Inside a robot joint, a hollow shaft joins the motor's magnets to a strain wave gear, a brake and an encoder. It runs at up to 3,000 rpm and passes 1.35 N m at the peak. 2,000 a year.

Positions in mm from the gear end, along the axis:
- 0 to 7.3: wave generator, bore 16 with a flat 0.6 deep, bonded.
- 9.3 to 14.3 and 28.8 to 33.8: bearings 6803 (17 × 26 × 5). Only their inner rings may be touched; these are 19.9 across.
- 15.3 to 28.3: magnet ring, bore 32.08, bonded. Its ends reach past this seat and are 34 inside.
- 33.8 to 36.3: sprung slip ring of the brake on 16 mm; the brake wheel's lip, bore 16.1, runs on to 36.8.
- 37.0 to 39.2: encoder ring, bore 14.98, pressed against a shoulder.

A cable tube of 11 mm turns inside at another speed and must never touch.

Everything on this shaft has to run true to two bearings, so it is one piece of C45, turned, with journals and ends then ground in a single clamping.

The bore is 12 mm, which leaves 0.5 mm all round the cable tube. The thinnest driven section, 15.6 over 12 mm less the flat, in the relief groove under the wave generator's rear end, sees under 4 MPa at 1.35 N m. Strength therefore decides nothing; the neighbours' bores and the tube do.

Diameters fall toward both ends, so each part slides on from its own side. The journals measure 17.01 for a light press. Shoulders of 19.6 touch the inner rings only. A collar of 33.5, 0.5 mm thick, stops the magnet ring and still fits inside its hollow end.

The milled flat turns the wave generator and leaves 1.4 mm of wall. At the rear, the step from 16 to 15 mm sets the encoder ring's height.

No grinding wheel can leave a sharp corner, and a corner radius over 0.3 mm holds a 6803 off its shoulder. Each of the five ground seats therefore meets its shoulder in a turned relief groove, 0.5 mm wide and 0.2 mm deep; that leaves at least 1.3 mm of wall. The slip ring bridges its groove and keeps 2.0 of its 2.5 mm of seat.

The model, in OpenSCAD:

```openscad
// Large motor shaft. z counts from the joint module's output face: the shaft's gear end, from which the positions are given, lies at z = 39.2.

$fn = 96;
eps = 0.01;

LEAD_IN = 0.4;  // chamfer at the rear of the magnet ring's seat

// What modules share behind the motor
shaft_bore = 12;
journal_d = 17;
stub_d = 16;  // the shaft's ends
shaft_end_d = 15;  // behind its shoulder for the motor encoder

// The module. z runs from the output face to the rear.
length = 91;
spline = 37;  // front of the circular spline
shell = 49;  // front of the motor shell
yoke_d = 32;

GEAR_SPIGOT = 2;
GEAR_RECESS = 2.2;
WEB = 6.5;
BEARING_WIDTH = 5;
WAVE_SPRING = 1;
REAR_STACK = 16;
SHAFT_FLAT = 0.6;
SHAFT_RELIEF = [0.5, 0.2];  // the turned groove in each ground seat, at its shoulder: width and depth
PRESS = 0.02;
WHEEL_HUB = [-2, 2];
WHEEL_LIP = 1;
WHEEL_PLAY = 0.2;
SHAFT_STEP = WHEEL_LIP + WHEEL_PLAY;
SHAFT_END = 3.4;

back = length - REAR_STACK;  // the rear face of the carrier
web = shell - GEAR_SPIGOT;  // the front of the motor shell
cam = [spline + GEAR_RECESS, web - 0.5];  // the two faces of the wave generator
rear = back - WAVE_SPRING - 1 - BEARING_WIDTH;  // the front face of the motor's rear bearing
rotor_seat = [web + WEB + 1, rear - 0.5];  // its two ends, on the motor shaft

journal = journal_d + PRESS / 2;
shoulder = journal_d + 2.6;
front = web + WEB;
wheel = back + WHEEL_HUB[0];
end = back + SHAFT_END;

// A turned outline (diameter, z), with the corners that carry a third figure chamfered by it.
function broken(corners) =
    let (n = len(corners))
    [for (k = [0 : n - 1])
        let (c = corners[k], p = [c[0], c[1]])
        each len(c) == 2 ? [p] :
            [for (j = [k + n - 1, k + 1])
                let (other = [corners[j % n][0], corners[j % n][1]],
                     run = norm([(other[0] - p[0]) / 2, other[1] - p[1]]))
                p + (other - p) * c[2] / run]];

// The groove in a ground seat, from front to rear. way: 1 if the seat lies behind its shoulder, -1 if before it.
function relief(d, shoulder, way) =
    let (width = SHAFT_RELIEF[0],
         depth = SHAFT_RELIEF[1],
         a = [d - 2 * depth, shoulder],
         b = [d - 2 * depth, shoulder + way * width],
         c = [d, shoulder + way * width])
    way > 0 ? [a, b, c] : [c, b, a];

motor_shaft_outline = [
    [shaft_bore, cam[0], 0.3],
    [stub_d, cam[0], 0.3],
    each relief(stub_d, cam[1], -1),
    [journal, cam[1], 0.1],
    each relief(journal, front, -1),
    [shoulder, front],
    [shoulder, rotor_seat[0] - 0.5],
    [yoke_d + 1.5, rotor_seat[0] - 0.5],
    [yoke_d + 1.5, rotor_seat[0]],
    [yoke_d, rotor_seat[0]],
    [yoke_d, rotor_seat[1], LEAD_IN],
    [shoulder, rotor_seat[1]],
    [shoulder, rear],
    each relief(journal, rear, 1),
    [journal, wheel, 0.1],
    each relief(stub_d, wheel, 1),
    [stub_d, back + SHAFT_STEP, 0.1],
    each relief(shaft_end_d, back + SHAFT_STEP, 1),
    [shaft_end_d, end, 0.3],
    [shaft_bore, end, 0.3]
];

module turned(corners) {
    rotate_extrude()
        polygon([for (c = broken(corners)) [c[0] / 2, c[1]]]);
}

// A flat drives the wave generator.
module motor_shaft() {
    difference() {
        turned(motor_shaft_outline);
        translate([stub_d / 2 - SHAFT_FLAT, -stub_d / 2, spline])
            cube([3, stub_d, cam[1] - spline]);
    }
}

motor_shaft();
```
